Needed: the link between a robot's elbow and the drive that twists its forearm. From the elbow axis (Y, outward), with X forward and Z up:

- Elbow output face at Y 34, facing outward: 18 mm pilot recess, six M4 on 30 mm, two 4 mm dowels. Beside it the elbow's cover reaches Y 36.5, and the link swings past it through 150 degrees.
- Forearm drive: 48 mm case round an axis at X −20, Y 0, from Z −79 down to its mounting face at Z −118.5. Nose 36 mm, four M2.5 on 42 mm. What it turns begins at Z −125.
- A 3.5 mm cable leaves the elbow's centre and must reach the inner side above the forearm drive.
- Two M3 cover screws, at X −32 and −24, Z −69.5, enter from the inner side at Y 25.
- Peak elbow torque 65 N m; 3 kg held 467 mm from the elbow.
- 300 a year, plus 300 mirrored.

Two gaps shape this link. At the elbow, a round boss 3.5 mm high stands on the output, so the cheek beyond it starts at Y 37.5 and passes the cover with 1 mm. At the far end, only 6.5 mm lies between the drive's mounting face and what it turns. There the link is a ring 5.5 mm thick with countersunk screws, which leaves 1 mm.

Between them the cheek steps inward to meet the forearm drive. A recess beside the case leaves it 1 mm, and the two ribs at its edges reach round it.

Held sideways, the load bends the cheek across its thin direction. Ribs 7 mm high stiffen it and leave a 14 mm groove for the cable, which then goes inward through a 12 mm hole.

With steps in two directions and close faces at both ends, I mill it from solid 7075-T6.

The part in FreeCAD (millimetres):

```python
"""Forearm frame. From the elbow drive's output, round the elbow's cover, to the case of the forearm servo, which two ribs cradle."""

import math
import FreeCAD as App
import Part
from FreeCAD import Vector

ELBOW_OFFSET = 20
FOREARM = 125
SLIP = 0.04
LEAD = 0.5
DOWEL_PLAY = 0.08  # of a drive's two dowels, which clock a link or cap and catch an overload; the screws' friction carries the peak torque
CLEAR = {2: 2.4, 2.5: 2.9, 3: 3.4, 4: 4.5, 5: 5.5, 6: 6.6, 8: 9}
SUNK_HEAD = 2.24  # ISO 10642, times the thread


class Drive:
    """A joint module about Z. Its output face is z = 0, and it lies below."""

    def __init__(self, length, nose, step, mount, pilot, output, dowel):
        self.length = length
        self.nose = nose  # pilot of the case
        self.step = step  # from the output face to the mounting face
        self.mount = mount  # bolt circle, count, thread
        self.pilot = pilot  # H7 recess in the output
        self.output = output  # bolt circle, count, thread
        self.dowel = dowel  # in the output: diameter, length, how far it stands out


SMALL = Drive(68, 62, 10, (69, 6, 3), 18, (30, 6, 4), (4, 12, 5))
SERVO = Drive(46, 36, 6.5, (42, 4, 2.5), 15, (20, 6, 3), (2.5, 6, 2.5))
SPIGOT = 2
CABLE_HOLE = 12
ARM_FACE, ARM_PLATE = SMALL.length / 2, 8  # output faces of shoulder roll and elbow
FOREARM_RING = 5.5
X, Y, Z = Vector(1, 0, 0), Vector(0, 1, 0), Vector(0, 0, 1)
WAYS = {"x": X, "y": Y, "z": Z}
TURNS = {"x": App.Rotation(Vector(1, 1, 1), 120), "y": App.Rotation(X, 90), "z": App.Rotation()}
CENTRE = ((0, 0),)


def spot(axis, level, u, v):
    """The point (u, v) of a sketch across that axis: (y, z), (x, z) or (x, y)."""
    return Vector(*{"x": (level, u, v), "y": (u, level, v), "z": (u, v, level)}[axis])


def across(axis, level):
    return App.Placement(spot(axis, level, 0, 0), TURNS[axis])


def polar(radius, angle, at=(0, 0)):
    return at[0] + radius * math.cos(math.radians(angle)), at[1] + radius * math.sin(math.radians(angle))


def circle_of(pattern, at=(0, 0), turn=0):
    """The spots of a bolt circle; the direction turn falls midway between two."""
    return [polar(pattern[0] / 2, turn + 360 * (k + 0.5) / pattern[1], at) for k in range(pattern[1])]


def grid(us, vs):
    return [(u, v) for u in us for v in vs]


def both(*values):
    return [way * value for value in values for way in (1, -1)]


def disc(d):
    return Part.Face(Part.Wire(Part.makeCircle(d / 2)))


def outline(*corners):
    """A polygon through corners (u, v), rounded where a corner has a radius (u, v, r)."""
    points, runs = [Vector(c[0], c[1], 0) for c in corners], []
    for k, (corner, point) in enumerate(zip(corners, points)):
        r = corner[2] if len(corner) > 2 else 0
        if not r:
            runs.append((point,))
            continue
        a = (points[k - 1] - point).normalize()
        b = (points[(k + 1) % len(points)] - point).normalize()
        half = a.getAngle(b) / 2
        middle = (a + b).normalize()
        runs.append((point + a * (r / math.tan(half)), point + middle * (r / math.sin(half) - r), point + b * (r / math.tan(half))))
    return closed(runs)


def closed(runs):
    """The face within points and three-point arcs, joined by straight lines."""
    edges = []
    for run, following in zip(runs, runs[1:] + runs[:1]):
        if len(run) == 3:
            edges.append(Part.Arc(*run).toShape())
        if (run[-1] - following[0]).Length > 1e-6:
            edges.append(Part.makeLine(run[-1], following[0]))
    return Part.Face(Part.Wire(edges))


def wrap(*circles):
    """The outline of a band laid anticlockwise round circles (u, v, r); a negative radius is a hollow, 0 a corner."""
    ways = [math.degrees(math.atan2(b[1] - a[1], b[0] - a[0]) - math.acos((a[2] - b[2]) / math.dist(a[:2], b[:2]))) for a, b in zip(circles, circles[1:] + circles[:1])]
    runs = []
    for k, (u, v, r) in enumerate(circles):
        sweep = (ways[k] - ways[k - 1]) % (360 if r > 0 else -360)
        runs.append(tuple(Vector(*polar(r, ways[k - 1] + sweep * f, (u, v)), 0) for f in ((0, 0.5, 1) if r else (0,))))
    return closed(runs)


def oblong(u0, u1, v0, v1, r=0):
    return outline((u0, v0, r), (u1, v0, r), (u1, v1, r), (u0, v1, r))


def pad(sketch, axis, start, end):
    """Extrudes a sketch along an axis from start to end."""
    return sketch.transformed(across(axis, start).toMatrix()).extrude(WAYS[axis] * (end - start))


def drilled(d, axis, start, end, spots=CENTRE):
    """The bores at each spot, from start toward end."""
    way = WAYS[axis] * math.copysign(1, end - start)
    return [Part.makeCylinder(d / 2, abs(end - start), spot(axis, start, *s), way) for s in spots]


def countersunk(thread, axis, start, end, spots):
    d = CLEAR[thread]
    lead = (SUNK_HEAD * thread - d) / 2
    way = WAYS[axis] * math.copysign(1, end - start)
    heads = [Part.makeCone(d / 2 + lead, d / 2, lead, spot(axis, start, *s), way) for s in spots]
    return drilled(d, axis, start, end, spots) + heads


def output_dowels(drive, at=(0, 0), turn=0):
    """Two, between the screws and to one side, so that a link fits one way only."""
    circle, count, _ = drive.output
    return [polar(circle / 2, turn + angle, at) for angle in both(360 / count)]


def output_face(link, drive, axis, face, back, at=(0, 0), turn=0):
    """Spigot, cable hole, dowel and screw holes where a link, from face to back, lies on a drive's output."""
    out, d = math.copysign(1, face - back), drive.pilot - SLIP
    way = WAYS[axis] * out
    spigot = Part.makeCylinder(d / 2, SPIGOT - LEAD, spot(axis, face, *at), way)
    tip = Part.makeCone(d / 2, d / 2 - LEAD, LEAD, spot(axis, face + out * (SPIGOT - LEAD), *at), way)
    link = link.multiFuse([spigot, tip]).removeSplitter()
    holes = drilled(CABLE_HOLE, axis, face + out * SPIGOT, back, [at])
    holes += drilled(drive.dowel[0] + DOWEL_PLAY, axis, face, back, output_dowels(drive, at, turn))
    holes += countersunk(drive.output[2], axis, back, face, circle_of(drive.output, at, turn))
    return link.cut(holes)


ARM_OUT = ARM_FACE + ARM_PLATE
FOREARM_IN = 25
CABLE_GROOVE = 14
FOREARM_SCREWS = grid((-32, -24), [-69.5])
FOREARM_CABLE_HOLE = (-22, -48)

top, x, inner, crest, side = SERVO.step - FOREARM, -ELBOW_OFFSET, ARM_FACE + 3.5, ARM_OUT + 7, 32
under = top - FOREARM_RING

frame = pad(outline((inner, 30), (inner, -48, 7), (FOREARM_IN, -62, 7), (FOREARM_IN, -76, 10), (21.7, -86, 10), (21.7, top), (side, top), (35, -86, 40), (crest, -36, 30), (crest, -14, 10), (ARM_OUT, 0, 10), (ARM_OUT, 30)), "x", -45, 30)
frame = frame.common(pad(wrap((0, 0, 22), (x + 4, -48, 20), (x - 20, top, 0), (x + 20, top, 0), (x + 58, -84, -40)), "y", -900, 900))
frame = frame.cut(pad(oblong(x - 17.3, x + 17.3, top, -60, 6.2), "y", 10, FOREARM_IN))
ring = pad(wrap((x, 0, 27), (x + 29, 21.7, -9), (x + 20, side, 0), (x - 20, side, 0), (x - 29, 21.7, -9)), "z", under, top)
frame = frame.fuse(ring).removeSplitter()
frame = frame.cut([pad(oblong(*sorted((x + way * 14, x + way * 45)), top - 10, -66, 7), "y", 28.5, crest) for way in (1, -1)])
frame = frame.fuse(pad(disc(42), "y", ARM_FACE, inner)).removeSplitter()
frame = frame.cut([pad(sketch, "y", ARM_OUT, crest) for sketch in (disc(41), wrap((0, 0, CABLE_GROOVE / 2), (*FOREARM_CABLE_HOLE, CABLE_GROOVE / 2)))])
frame = output_face(frame, SMALL, "y", ARM_FACE, ARM_OUT, turn=90)
frame = frame.cut(drilled(SERVO.nose, "z", top, under, [(x, 0)]))
frame = frame.cut(countersunk(SERVO.mount[2], "z", under, top, circle_of(SERVO.mount, (x, 0))))
frame = frame.cut(drilled(3, "y", FOREARM_IN, crest, FOREARM_SCREWS))
frame = frame.cut(drilled(CABLE_HOLE, "y", 20, ARM_OUT, [FOREARM_CABLE_HOLE]))

result = frame.removeSplitter()
Part.show(result)
```
